Cylindrical thrusters and a camera have to be held down on the flat mounting faces of an underwater robot.

- The housing is 62 mm in diameter and lies on the face, so its axis is 31 above it.
- Two M6 bolts pass through the face, 88 apart, one on each side of the housing.
- A dowel under the housing already takes thrust along the axis and torque about it. This part only keeps the housing down on the dowel.
- Up to 70 N of thrust acts at the axis and tries to tip the housing, which may rest on only 25 mm of its length.
- The propeller's jet flows along the housing in a ring from 62 to 112 mm in diameter. Obstruct it as little as possible.
- It must come off for service and survive sea water.
- Twelve are needed a year.

The dowel takes the thrust, so a slim strap is enough. It is 25 wide, to match the shortest seat, and only 3 thick round the housing. Two feet, 5 thick, take the bolts in 6.6 mm holes. They and the bolt heads stand in the jet too, as it reaches 50 to each side of the axis at the top of the feet; with the bolts 88 apart, that can't be avoided.

Tipping asks for 70 x 31 / 12.5 = 174 N of hold-down. The feet therefore start 0.6 clear of the face, and the bolts draw them down. Once they land, more torque on the bolts no longer stretches the strap. Its free length is about 153 mm, so closing both gaps strains it by at most 1.2 / 153 = 0.8%.

At a dozen a year it is sintered from PA12, with no tool. It is built with the housing's axis upright, so the pull runs within the layers. The roots of the feet have 3 mm fillets. Nylon creeps, so the lasting grip is to be tested.

The part in CadQuery (millimetres):

```python
"""Band."""

import cadquery as cq

CLEAR = {3: 3.4, 4: 4.5, 5: 5.5, 6: 6.6, 8: 9}
CAN_D = 62
BAND_W, BAND_WALL, BAND_GAP, BAND_FOOT, BAND_SPAN, BAND_BOLTS = 25, 3, 0.6, 5.6, 108, 88
BAND_AXIS = CAN_D / 2
SIDES = (-1, 1)  # of the housing

BAND_HOLES = [(0, s * BAND_BOLTS / 2) for s in SIDES]


def make_band():
    """A strap over a can that lies on y = 0: its two bolts draw the feet down across the gap."""
    wall = CAN_D / 2 + BAND_WALL

    def at_foot(edge):
        return abs(edge.Center().y - BAND_FOOT) < 0.01

    band = (
        cq.Workplane("XY")
        .moveTo(-BAND_SPAN / 2, BAND_GAP)
        .lineTo(-BAND_SPAN / 2, BAND_FOOT)
        .lineTo(-wall, BAND_FOOT)
        .lineTo(-wall, BAND_AXIS)
        .threePointArc((0, BAND_AXIS + wall), (wall, BAND_AXIS))
        .lineTo(wall, BAND_FOOT)
        .lineTo(BAND_SPAN / 2, BAND_FOOT)
        .lineTo(BAND_SPAN / 2, BAND_GAP)
        .lineTo(CAN_D / 2, BAND_GAP)
        .lineTo(CAN_D / 2, BAND_AXIS)
        .threePointArc((0, BAND_AXIS + CAN_D / 2), (-CAN_D / 2, BAND_AXIS))
        .lineTo(-CAN_D / 2, BAND_GAP)
        .close()
        .extrude(BAND_W / 2, both=True)
    )
    band = band.edges("|Z").filter(lambda e: at_foot(e) and abs(e.Center().x) > wall + 1).fillet(2)
    band = band.edges("|Z").filter(lambda e: at_foot(e) and abs(e.Center().x) < wall + 1).fillet(3)
    return (
        band.copyWorkplane(cq.Workplane("ZX", origin=(0, BAND_FOOT, 0)))
        .pushPoints(BAND_HOLES)
        .hole(CLEAR[6], BAND_FOOT)
    )


result = make_band()
```
